A track wheel on our indoor robot has a flange on its inner side only, so that the rubber track can be slipped on. This part closes the outer side and keeps the track from walking off.

Zero is the middle of the track, plus is outward along the axle. The acetal wheel's drum is 15.5 mm across and ends at +4.2 with a bore of 11.4 mm, straight for 2.6 mm. Inside it stands a hub of 4.8 mm that ends at +2.3. The track is 8 mm wide and runs at 9 mm outer radius. The fixed axle, 2.5 mm thick, goes in last, through this part; its head is 4.4 mm across and 0.8 high, with its underside at +3.55. The body's skirt begins at +5.9.

In a tight turn the track pushes sideways with less than 2 N. Floor dirt and pet hair are normal. There are four in each robot: 400,000 a year.

I use acetal, like the wheel, and injection moulding. The part is a simple round shape that leaves a two-part mould without side cores.

A spigot of 11.46 mm is pressed 2.6 mm deep into the 11.4 mm bore. The interference of 0.06 mm strains the pair by about 0.5 percent, enough to hold against 2 N. Should the fit relax, the axle's head stands 0.15 mm in front of the web and keeps the cap in.

The flange is 17 mm across. It stands about 0.7 mm above the drum, yet stays 0.5 mm inside the track's surface, clear of a hard floor.

The middle is a dish that falls to +3.4, so the axle's head ends at +4.35, below the outer face at +5.4. That leaves 0.5 mm to the skirt. The hole is 2.8 mm, since the cap turns and the axle doesn't, and the web clears the hub by 0.1 mm.

The model, in CadQuery:

```python
"""Hub cap. The wheel's dished face and outer flange. It is pressed into the drum once the track is on, and the axle's head keeps it there."""

import cadquery as cq

TRACK_W = 8
FLANGE_D, WHEEL_FACE, DISH_D, DISH_FLOOR = 17, 5.4, 14.6, 3.4
DRUM_END = TRACK_W / 2 + 0.2
DRUM_BORE = 11.4
HUB_D = 4.8
HUB_END = 2.3
CAP_SPIGOT_L = 2.6
CAP_PRESS = 0.06
AXLE_D = 2.5
AXLE_HEAD = (4.4, 0.8)
RUN_PLAY = 0.15

outer, tip, bore, under = (DRUM_BORE + CAP_PRESS) / 2, DRUM_END - CAP_SPIGOT_L, AXLE_D / 2 + RUN_PLAY, HUB_END + 0.1
cap = (
    cq.Workplane("XZ")
    .moveTo(AXLE_HEAD[0] / 2 + 0.2, DISH_FLOOR)
    .radiusArc((DISH_D / 2, WHEEL_FACE), 8)
    .lineTo(FLANGE_D / 2 - 0.5, WHEEL_FACE)
    .radiusArc((FLANGE_D / 2, WHEEL_FACE - 0.5), 0.5)
    .lineTo(FLANGE_D / 2, DRUM_END)
    .lineTo(outer, DRUM_END)
    .lineTo(outer, tip + 0.3)
    .lineTo(outer - 0.3, tip)
    .lineTo(outer - 1, tip)
    .lineTo(outer - 1.1, DISH_FLOOR - 0.1)
    .lineTo(HUB_D / 2 + 0.4, under)
    .lineTo(bore, under)
    .lineTo(bore, DISH_FLOOR)
    .close()
    .revolve(360, (0, 0, 0), (0, 1, 0))
)

result = cap
```
